The crew of a small boat steady a 125 kg underwater robot by two low handles on its flat top, and in an emergency haul it in by a rope passed under both, so each may see 625 N upward at its middle. Two M6 countersunk bolts hold each handle to the plastic top plate, 88 mm either side of its middle. A hose stand may sit on top at the middle, with a foot of 34 x 26 mm, held by an M5 countersunk screw from below. Seawater and knocks are daily duty. The yearly need is 80.

A rope must pass under, 625 N must pass through, and ropes should slide over the top. I choose 6061-T6, hard anodised against seawater. Apart from the rounded lower edges, the side profile is the same across the full 26 mm width, so the handle is milled lying on its side, then drilled in a jig and tumbled.

The grip is 7 mm thick and 22 mm high on top, which leaves 15 mm below: enough for a rope or fingertips, not for a gloved hand. The flanks fall at 20 degrees to 6 mm feet. The flat on top is 39 mm long, so the 34 mm foot of the stand sits fully on it.

Taken as a simple beam, the middle sees 625 x 176 / 4 = 27,500 N mm. Beside the M5 countersink about 131 mm³ of section modulus remains, giving 27,500 / 131 = 210 MPa against a yield of about 275 MPa. The bolted feet lower that.

The hauling rope bends round the grip's long lower edges under load. On square edges it can chafe through, and tumbling takes only some tenths of a millimetre off them. So they are rounded to 3 mm between the feet, with a corner-rounding cutter from each side, and the radius runs out under the inner 9 mm of each foot. Square edges would leave about 144 mm³ beside the countersink, and 191 MPa; I accept the 19 MPa more for the rope's sake.

The part in build123d (millimetres):

```python
"""Handle."""

from build123d import *

CLEAR = {3: 3.4, 4: 4.5, 5: 5.5, 6: 6.6, 8: 9}
SUNK_HEAD = 2.24  # ISO 10642 head, in diameters
HANDLE_W = 26
HANDLE_H = 22
HANDLE_T = 7
HANDLE_END = 6
HANDLE_SCREW = 88
HANDLE_ROUND = 3  # the hauling rope bends round the grip's lower edges
HANDLE_CORNERS = [(32, HANDLE_H, 70), (76, HANDLE_END, 30), (98, HANDLE_END, 2), (98, 0, 0), (70, 0, 0), (29, HANDLE_H - HANDLE_T, 60)]
HIGH = (Align.CENTER, Align.CENTER, Align.MAX)


def at_z(points, z):
    return [Location((x, y, z)) for x, y, *_ in points]


def under_z(points, z):
    return [Location((x, y, z), (180, 0, 0)) for x, y, *_ in points]


def outline(corners):
    """A polygon whose corners (x, y, radius) are rounded."""
    with BuildSketch(mode=Mode.PRIVATE) as sketch:
        with BuildLine():
            Polyline(*[c[:2] for c in corners], close=True)
        make_face()
        for x, y, r in corners:
            if r:
                fillet(sketch.vertices().sort_by_distance((x, y, 0))[0], r)
    face = sketch.face()
    return face if face.normal_at().Z > 0 else -face


def bores(places, d, depth, above=0):
    """Flat-bottomed or through holes, down each place's z."""
    with Locations(*[p * Location((0, 0, above)) for p in places]):
        Cylinder(d / 2, depth + above, align=HIGH, mode=Mode.SUBTRACT)


def countersunk(places, size, through, sunk=0):
    bores(places, CLEAR[size], through)
    with Locations(*places):
        Cone(size / 2, SUNK_HEAD * size / 2 + sunk, (SUNK_HEAD - 1) * size / 2 + sunk, align=HIGH, mode=Mode.SUBTRACT)


def handle_plan():
    return outline(HANDLE_CORNERS + [(-x, z, r) for x, z, r in reversed(HANDLE_CORNERS)])


with BuildPart() as handle:
    extrude(Plane.XZ * handle_plan(), HANDLE_W / 2, both=True)
    undersides = [face for face in handle.faces() if face.normal_at().Z < -0.5 and face.center().Z > 1]  # between the feet
    fillet([edge for face in undersides for edge in face.edges() if abs(edge.center().Y) > HANDLE_W / 2 - 1], HANDLE_ROUND)
    countersunk(at_z([(-HANDLE_SCREW, 0), (HANDLE_SCREW, 0)], HANDLE_END), 6, HANDLE_END)
    countersunk(under_z([(0, 0)], HANDLE_H - HANDLE_T), 5, HANDLE_T)  # for the hose stand

result = handle.part
```
